The arm must feel contact, so all torque leaving a joint passes through a sensing flange, built 1,000 times a year. Zero is the end face of the next link, whose bore is Ø148 and 16 mm deep, with twelve radial M5 screws 9 mm inside from 15°, and a 5 mm dowel 13 mm inside at 30°. The joint's bearing ring turns 1 mm in front of that face. It has a Ø60 centring bore, free for 3 mm, twelve M6 threads on Ø80 from 15°, and a 5 mm dowel hole on Ø80 at 0°. A steel cable tube is pressed in at the centre, Ø26. Rated torque is 281 N m and the highest 540, when the brake slips, while the arm's weight and swing tip the flange with up to 550 N m. Two independent sets of strain gauges must read the torque and barely notice the tipping.

Torque has to strain the metal where the gauges sit, and tipping must not. I join a hub and a rim by four spokes, 18 mm wide and 15 deep. At the highest torque each carries 540,000 / (4 × 56.75) = 2,380 N sideways.

Tipping bends a spoke through its depth, so the middle of that depth is hardly stretched. A Ø9 pocket from each face leaves a 2 mm floor there, whose outer side lies exactly at mid-depth. The gauges go on it and read its shear.

7075-T6 is strong and springs back well. The disc is turned, then the four windows are milled with R4.5 corners.

Only the hub, raised by 1 mm, touches the bearing ring, so the spokes stand free. A Ø60 pilot, 2.5 mm high, centres it. The rim is the spigot for the next link: 8.5 mm thick for the M5 threads, 0.06 mm under the bore, and notched for the dowel.

The part in FreeCAD (millimetres):

```python
"""Large torque sensor."""

import math
import FreeCAD as App
import Part
from FreeCAD import Vector

SLIP = 0.04  # off a pilot's diameter
SPIGOT_PLAY = 0.06  # of a spigot or an output bearing in its bore
LEAD = 0.5  # lead-in chamfer
EDGE = 0.3  # broken edge
CLEARANCE = {2.5: 2.9, 3: 3.4, 4: 4.5, 5: 5.5, 6: 6.6, 8: 9}


def polar(r, angle):
    return r * math.cos(math.radians(angle)), r * math.sin(math.radians(angle))


SEAM_GAP = 1
KEY_DEPTH = 3  # of a seam's dowel, from the port's floor and into the spigot
LAND = 2.5  # from a port's end to its band
PILOT = 2.5

spigot = 148  # also the output bearing's outside
spigot_length = 16
band = 13
seam_count, seam_d, seam_start = 12, 5, 15  # radial
rim = 8
web = 15
hub = 96
spoke = 18
window_corner = 4.5
pocket = (9, 2)  # for the gauges in each spoke: diameter, and thickness of its floor
pilot = 60
hub_bolts_count, hub_bolts_circle, hub_bolts_d, hub_bolts_start = 12, 80, 6, 15
tube = 25

seam_depth = LAND + band / 2
dowel = seam_d
window = spigot / 2 - rim - 0.5  # outer radius of the torque sensor's windows

ORIGIN = Vector(0, 0, 0)
AXIS = Vector(0, 0, 1)


def chamfered(corners):
    """The points of an outline whose corners (r, z, c) are cut off by c."""
    points = []
    for k, (r, z, *cut) in enumerate(corners):
        for other in (corners[k - 1], corners[(k + 1) % len(corners)]) if cut else ():
            share = cut[0] / math.hypot(other[0] - r, other[1] - z)
            points.append((r + (other[0] - r) * share, z + (other[1] - z) * share))
        points += [] if cut else [(r, z)]
    return points


def half_section(corners):
    """The face that is revolved about z."""
    points = [Vector(r, 0, z) for r, z in chamfered(corners)]
    return Part.Face(Part.makePolygon(points + points[:1]))


def drills(spots, z, depth, d):
    """What the drills and reamers take out."""
    return [Part.makeCylinder(d / 2, depth, Vector(x, y, z)) for x, y in spots]


def spigot_notch():
    """The notch in the spigot that takes the dowel."""
    width, height = dowel + SLIP, KEY_DEPTH + dowel / 2 + 0.5
    notch = Part.makeBox(rim + 3, width, height, Vector(spigot / 2 - rim - 2, -width / 2, -spigot_length))
    return notch.rotated(ORIGIN, AXIS, 360 / seam_count)


def spigot_threads():
    """The radial screws of the seam."""
    threads = []
    for k in range(seam_count):
        angle = seam_start + 360 * k / seam_count
        x, y = polar(spigot / 2 + 1, angle)
        threads.append(Part.makeCylinder(seam_d / 2, rim + 3, Vector(x, y, -seam_depth), Vector(-x, -y, 0)))
    return threads


def sensor_profile():
    """Only the raised hub lies on the output bearing; it runs out in a flat cone inside the roots of the spokes, which stand free."""
    bore, outside, inside, pilot_radius = tube / 2 + 0.5, (spigot - SPIGOT_PLAY) / 2, spigot / 2 - rim, (pilot - SLIP) / 2
    return [(bore, -web, EDGE), (inside, -web), (inside, -spigot_length, EDGE), (outside, -spigot_length, LEAD), (outside, 0, EDGE),
            (hub / 2 - 0.5, 0), (hub_land(), SEAM_GAP), (pilot_radius, SEAM_GAP), (pilot_radius, SEAM_GAP + PILOT, LEAD), (bore, SEAM_GAP + PILOT, EDGE)]


def hub_land():
    return round((hub_bolts_circle + CLEARANCE[hub_bolts_d]) / 2 + 1, 1)


def sensor_holes():
    """The hub's screw holes and its dowel hole."""
    spots = [polar(hub_bolts_circle / 2, hub_bolts_start + 360 * k / hub_bolts_count) for k in range(hub_bolts_count)]
    return (drills(spots, -web, web + SEAM_GAP, CLEARANCE[hub_bolts_d])
            + drills([(hub_bolts_circle / 2, 0)], -web, web + SEAM_GAP, dowel))


def gauge_pockets():
    """From both faces of each spoke. The gauges lie on the outer floor, in the plane that the arm's overturning moment doesn't stretch."""
    gauge_radius = (hub / 2 + window) / 2
    spots, (d, floor) = [polar(gauge_radius, 90 * k) for k in range(4)], pocket
    return drills(spots, -web, web / 2, d) + drills(spots, floor - web / 2, web / 2 - floor, d)


def sensor_window():
    """One of the four windows that leave the measuring spokes."""
    base = Vector(0, 0, -web)
    ring = Part.makeCylinder(window, web, base).cut(Part.makeCylinder(hub / 2, web, base))
    quarter = ring.common(Part.makeBox(spigot, spigot, web, Vector(spoke / 2, spoke / 2, -web)))
    corners = [e for e in quarter.Edges if e.BoundBox.ZLength > web / 2]
    return quarter.makeFillet(window_corner, corners)


def make_torque_sensor():
    sensor = half_section(sensor_profile()).revolve(ORIGIN, AXIS, 360)
    opening = sensor_window()
    sensor = sensor.cut([opening.rotated(ORIGIN, AXIS, 90 * quarter) for quarter in range(4)])
    sensor = sensor.cut(sensor_holes() + gauge_pockets())
    sensor = sensor.cut(spigot_threads() + [spigot_notch()])
    return sensor.removeSplitter()


result = make_torque_sensor()
Part.show(result)
```
